Between an air cylinder's piston rod and the fork that it drives there is a gap of 90.02 mm to bridge. Both ends offer an M8 thread, 15 mm deep, and a loose stop ring, 3 mm thick with an 8.2 mm hole, has to be clamped against the piston rod's face. Thrust is up to 1,257 N and pull up to 1,056 N. The link runs in a bore, 18 mm at its narrowest, through which purge air must also flow. During assembly a spanner should grip it within 20 mm of the stop ring. We need 300 a year.

Taking off the stop ring, the body is 90.02 − 3 = 87.02 mm long. I make it 12 mm thick. That gives the M8 studs a shoulder to tighten against and leaves about 140 mm² of the 18 mm bore for air. Buckling doesn't matter at this length.

The front stud is 13 mm long. The rear one is 16 mm, of which 3 pass through the stop ring and 13 enter the piston rod; both stop short of the bottom of their threads. A 2.5 mm relief behind each shoulder lets the faces close. The core there is 6.1 mm, so the pull gives 1,056 / 29.5 = 36 MPa, little for C45.

Two flats, 10 mm across, run from 3 to 15 mm in front of the rear shoulder, within the spanner's reach. It is turned from bright bar and blackened.

The model, in CadQuery:

```python
"""Push rod."""

import math
import cadquery as cq

PITCH = {3: 0.5, 4: 0.7, 5: 0.8, 8: 1.25, 10: 1.5}  # ISO metric coarse
YOKE_L = 72
RING_L = 5
RING_GAP = 2
RING_X = YOKE_L - RING_GAP - RING_L
SQUARE = 75

PIVOT_X = -111
HOOK_SWING = 5
HOOK_TAIL = 26
TAIL_AT = HOOK_TAIL * math.cos(math.radians(HOOK_SWING / 2))
FORK_L = 55
CAM_HOME = 4
FORK_X = PIVOT_X + TAIL_AT - CAM_HOME
ROD_THREAD_IN = 8
ROD_PROUD = 1
HOLLOW_X = RING_X - ROD_THREAD_IN - ROD_PROUD
PUSH_D = 12
PUSH_STUD = 8
PUSH_STUD_L = 13
PUSH_AF = 10
STOP_T = 3
PUSH_X = FORK_X + FORK_L
PUSH_BODY_L = HOLLOW_X - STOP_T - PUSH_X
PUSH_FLAT = (PUSH_BODY_L - 15, PUSH_BODY_L - 3)  # for the spanner, 3 to 15 in front of the rear shoulder
PUSH_END = PUSH_BODY_L + STOP_T + PUSH_STUD_L
PUSH_RELIEF_D = PUSH_STUD - 1.5 * PITCH[PUSH_STUD]
PUSH_RELIEF_L = 2.5
STUD_EDGE = 0.9  # chamfers
BODY_EDGE = 0.3

# (radius, z) from the front end to the rear end
PUSH_OUT = [
    (0, -PUSH_STUD_L),
    (PUSH_STUD / 2 - STUD_EDGE, -PUSH_STUD_L),
    (PUSH_STUD / 2, -PUSH_STUD_L + STUD_EDGE),
    (PUSH_STUD / 2, -PUSH_RELIEF_L),
    (PUSH_RELIEF_D / 2, -PUSH_RELIEF_L),
    (PUSH_RELIEF_D / 2, 0),
    (PUSH_D / 2 - BODY_EDGE, 0),
    (PUSH_D / 2, BODY_EDGE),
    (PUSH_D / 2, PUSH_BODY_L - BODY_EDGE),
    (PUSH_D / 2 - BODY_EDGE, PUSH_BODY_L),
    (PUSH_RELIEF_D / 2, PUSH_BODY_L),
    (PUSH_RELIEF_D / 2, PUSH_BODY_L + PUSH_RELIEF_L),
    (PUSH_STUD / 2, PUSH_BODY_L + PUSH_RELIEF_L),
    (PUSH_STUD / 2, PUSH_END - STUD_EDGE),
    (PUSH_STUD / 2 - STUD_EDGE, PUSH_END),
    (0, PUSH_END),
]

flats = (
    cq.Workplane("XY", origin=(0, 0, PUSH_FLAT[0]))
    .pushPoints([(0, PUSH_AF / 2 + 5), (0, -PUSH_AF / 2 - 5)])
    .rect(SQUARE, 10)
    .extrude(PUSH_FLAT[1] - PUSH_FLAT[0])
)

rod = (
    cq.Workplane("XZ")
    .polyline(PUSH_OUT)
    .close()
    .revolve(360, (0, 0, 0), (0, 1, 0))
    .cut(flats)
)

result = rod
```
